- First gear of an AGV wheel drive, on the shaft of a servo motor.
- Distances are from the motor's flange face.
- Shaft: 19 mm, from a shoulder at 4 mm to its end at 35 mm. Key 6 mm wide and 25 mm long, its middle at 19.5 mm, standing 2.5 mm proud.
- Mating wheel: 51 teeth, module 1, 20° pressure angle, 42.5 mm away, with its teeth from 25 to 35 mm.
- Another gear beside that wheel leaves 28 mm of radius here between 13 and 25 mm.
- The motor is fitted and removed with this part on it, through a 38 mm hole.
- Torque 2.4 Nm steady, 7.2 Nm peak, at 3,000 rpm, both ways.
- Runs in grease. 600 a year.

The centre distance and the mating wheel leave 34 teeth. Their tips reach 36 mm, which passes the 38 mm hole. The roots lie 3.1 mm outside the keyway's corners, enough for a hardened rim over a 19 mm shaft.

I turn the blank from 16MnCr5 bar, broach the keyway, hob the teeth, case-harden them and grind the bore. Peak torque puts 7.2 Nm / 17 mm = 424 N on the teeth, or 42 N per millimetre of the mating wheel's width. That is light, so the flanks run as hobbed.

The teeth are 11 mm wide, 1 mm more than the mating wheel's on the motor's side. From there a plain 30 mm collar runs back to the shaft's shoulder. It covers most of the key's length and keeps the hob clear. An M5 set screw in the collar, a quarter turn from the key, stops the pinion from creeping along the shaft.

CAD program (CadQuery, mm):

```python
"""Motor pinion."""

from math import acos, cos, degrees, pi, radians, sin, tan
import cadquery as cq


def polar(radius, angle):
    return radius * cos(radians(angle)), radius * sin(radians(angle))


EDGE = 0.5  # lead-in chamfer
PRESSURE_ANGLE, BACKLASH = 20, 0.08
MOTOR_SHAFT = 19
MOTOR_SHOULDER = 4
MOTOR_KEY = (6, 25, 19.5, 3.5, 2.8)
MOTOR_SET_Z = 14
FIRST_M = 1
MOTOR_TEETH = 34
SECOND_FACE = (13, 24)
FIRST_FACE = (25, 35)
MOTOR_PINION = ([(30, MOTOR_SHOULDER, SECOND_FACE[1]), (FIRST_M * (MOTOR_TEETH + 2), SECOND_FACE[1], FIRST_FACE[1], 0.3)],
                [(MOTOR_SHAFT, MOTOR_SHOULDER, FIRST_FACE[1])])


def contour(steps, side):
    """Radius and height along stepped diameters (d, from, to, chamfer): side 1 outside, -1 in a bore."""
    points = []
    for k, (d, z0, z1, *given) in enumerate(steps):
        r, edge = d / 2, given[0] if given else EDGE
        first = edge and (k == 0 or side * (d - steps[k - 1][0]) > 0)
        last = edge and (k == len(steps) - 1 or side * (d - steps[k + 1][0]) > 0)
        points += [(r - side * edge, z0), (r, z0 + edge)] if first else [(r, z0)]
        points += [(r, z1 - edge), (r - side * edge, z1)] if last else [(r, z1)]
    return points


def half_section(outside, inside):
    """The section of a turned piece, to be revolved about Z."""
    outer, inner = contour(outside, 1), contour(inside, -1)
    return cq.Workplane("XZ").polyline(outer + inner[::-1]).close()


def flank(module, teeth, low, high, thinner):
    """Radius and half the tooth's angle at three points of an involute flank."""
    pitch, alpha = module * teeth / 2, radians(PRESSURE_ANGLE)
    base = pitch * cos(alpha)
    start = max(low, base)
    half = (pi * module / 2 - thinner) / (2 * pitch) + tan(alpha) - alpha
    radii = [start, start + 0.4 * (high - start), high]
    return [(r, degrees(half - tan(acos(base / r)) + acos(base / r))) for r in radii]


def tooth_gaps(module, teeth, z, height):
    """All that lies round the teeth of a spur gear, from height z up, with a tooth on +X."""
    root, step = module * (teeth / 2 - 1.25), 360 / teeth
    side = flank(module, teeth, root, module * (teeth / 2 + 1.1), BACKLASH)
    foot = [(root, side[0][1])] if root < side[0][0] - 0.01 else []
    plane = cq.Workplane("XY", origin=(0, 0, z))
    outline = plane.moveTo(*polar(*side[-1]))
    for k in range(teeth):
        falling = [polar(r, k * step + a) for r, a in side[::-1] + foot]
        rising = [polar(r, (k + 1) * step - a) for r, a in foot + side]
        outline = outline.threePointArc(falling[1], falling[2])
        for point in falling[len(side):] + rising[:len(foot) + 1]:
            outline = outline.lineTo(*point)
        outline = outline.threePointArc(rising[-2], rising[-1])
        if k < teeth - 1:
            outline = outline.lineTo(*polar(side[-1][0], (k + 1) * step + side[-1][1]))
    gear = outline.close().extrude(height)
    return plane.circle(module * (teeth / 2 + 3)).extrude(height).cut(gear)


def keyway(key, shaft_d):
    """A hub's keyway, toward +X."""
    return cq.Workplane("XY").box(shaft_d / 2 + key[4], key[0], 200, centered=(False, True, True))


def cut_teeth(blank, module, teeth, step):
    """Cuts the teeth across one step (d, from, to) of the blank."""
    return blank.cut(tooth_gaps(module, teeth, step[1], step[2] - step[1]))


pinion = half_section(*MOTOR_PINION).revolve(360, (0, 0, 0), (0, 1, 0))
pinion = pinion.cut(keyway(MOTOR_KEY, MOTOR_SHAFT))
set_screw = cq.Workplane("XZ").center(0, MOTOR_SET_Z).circle(5 / 2).extrude(-20)
pinion = pinion.cut(set_screw)
pinion = cut_teeth(pinion, FIRST_M, MOTOR_TEETH, MOTOR_PINION[0][1])

result = pinion
```
